Centre a servomotor in a robot's arm. The motor goes in with a gear's wave generator already screwed to its shaft, and the wave generator has to pass the hole in which the motor is then centred.

Interfaces, from the motor's flange face:

- The motor's pilot is 49.95 mm in diameter and 2.5 mm high.
- The arm's wall is 7 mm thick and lies on the flange. Its bore is 62 mm.
- The wave generator is 60.5 mm in diameter and starts 9.5 mm from the flange.
- A gear lies against the wall's far face, so nothing may stand out there.
- Four screws outside the bore carry the motor's weight and torque.

The space is closed and may hold some grease. We need 40 a year.

The wave generator needs the 62 mm bore, while the motor's pilot is only 50 mm. A ring fills the difference: it sits on the pilot and follows the wave generator into the bore.

Bore and outside are turned in one chucking, since any runout between them would shift the shaft in the gear. The bore is 50 mm and the outside 61.97 mm, which leaves 0.03 mm of play in the arm. The ring is bonded on the pilot, so it comes out with the motor.

It is 6 mm long. That keeps it 1 mm inside the wall's far face and 3.5 mm short of the wave generator. Chamfers of 0.5 mm lead it into the bore. The screws carry the load, so aluminium 6061-T6 is strong enough, and it adds little mass.

The part in build123d (millimetres):

```python
"""J2 motor ring."""

from typing import NamedTuple
from build123d import *

CLEAR = {3: 3.4, 4: 4.5, 5: 5.5, 6: 6.6, 8: 9, 10: 11}  # ISO 273, medium
SINK = 2.24  # head of an ISO 10642 screw, in diameters
RIVET_NUT = {4: (6, 3, 9), 8: (11, 5, 15)}  # hole, start of the thread, length as set
LEAD_IN = 0.5
BORE_PLAY = 0.03


class Motor(NamedTuple):
    """An AC servomotor: z = 0 is the flange face, and the shaft points to +z."""
    watts: int
    frame: float
    corners: float
    pilot: float
    pcd: float
    screw: int
    flange: float
    case: float
    brake: float
    shaft: float
    reach: float
    grams: int


MOTOR = {  # built to order for the arm, with thin plate brakes and shafts cut to length
    "J1": Motor(400, 60, 80, 50, 70, 4, 6, 66, 0, 14, 19, 1200),
    "J2": Motor(400, 60, 80, 50, 70, 4, 6, 66, 15, 14, 19, 1550),
    "J3": Motor(200, 54, 68, 36, 60, 4, 7, 45, 15, 8, 18, 1100),
    "J4": Motor(100, 40, 53, 30, 46, 3, 5, 48, 15, 8, 15, 620),
    "J5": Motor(100, 40, 53, 30, 46, 3, 5, 48, 15, 8, 10.6, 620),
    "J6": Motor(50, 38, 50, 30, 45, 3, 5, 34, 15, 8, 17.5, 390),
}
J2_MOTOR_RING = (62, 6)  # it centres the motor in a bore that the wave generator passes


def outline(*points):
    return Face(Wire.make_polygon(points))


def turned(profile, mode=Mode.ADD):
    """Revolves a closed profile of (diameter, z) about z."""
    revolve(Plane.XZ * outline(*((d / 2, z) for d, z in profile)), Axis.Z, mode=mode)


def drill(*sets):
    for holes in sets:
        d, depth = holes.d, holes.depth
        profile = [(d, 0), (d, -depth)]
        if holes.kind == "tap":
            profile += [(d - holes.pitch, -depth), (d - holes.pitch, -depth - 2 * holes.pitch)]
        elif holes.kind in ("bore", "nut"):
            d = RIVET_NUT[d][0] if holes.kind == "nut" else d
            profile = [(d + 2 * LEAD_IN, 0), (d, -LEAD_IN), (d, -depth)]
        elif holes.kind == "mark":
            profile = [(d, 1), (d, 0.3 * d - depth), (0.1, -depth)]
        elif holes.kind == "sink":
            profile = [(SINK * d, 0), (CLEAR[d], (CLEAR[d] - SINK * d) / 2), (CLEAR[d], -depth)]
        with BuildPart(mode=Mode.PRIVATE) as tool:
            turned([(0, profile[0][1]), *profile, (0, profile[-1][1])])
        with Locations(*holes.places()):
            add(tool.part, mode=Mode.SUBTRACT)


def broken(profile, edge=LEAD_IN):
    """The profile with a lead-in chamfer on each square outside corner."""
    out = []
    for before, here, after in zip(profile[-1:] + profile[:-1], profile, profile[1:] + profile[:1]):
        back, ahead = (Vector((p[0] - here[0]) / 2, p[1] - here[1]) for p in (before, after))
        size = edge if min(back.length, ahead.length) > 4 * edge else 0.3
        if here[0] and ahead.cross(back).Z > 0 and abs(ahead.dot(back)) < 1e-6:
            out += [(round(here[0] + 2 * size * v.normalized().X, 3), round(here[1] + size * v.normalized().Y, 3)) for v in (back, ahead)]
        else:
            out.append(here)
    return out


def lathe_piece(profile, *holes):
    with BuildPart() as piece:
        turned(profile)
        drill(*holes)
    return piece.part


def motor_ring_profile():
    (outside, length), bore = J2_MOTOR_RING, MOTOR["J2"].pilot
    return broken([(outside - BORE_PLAY, 0), (outside - BORE_PLAY, length), (bore, length), (bore, 0)])


result = lathe_piece(motor_ring_profile())
```
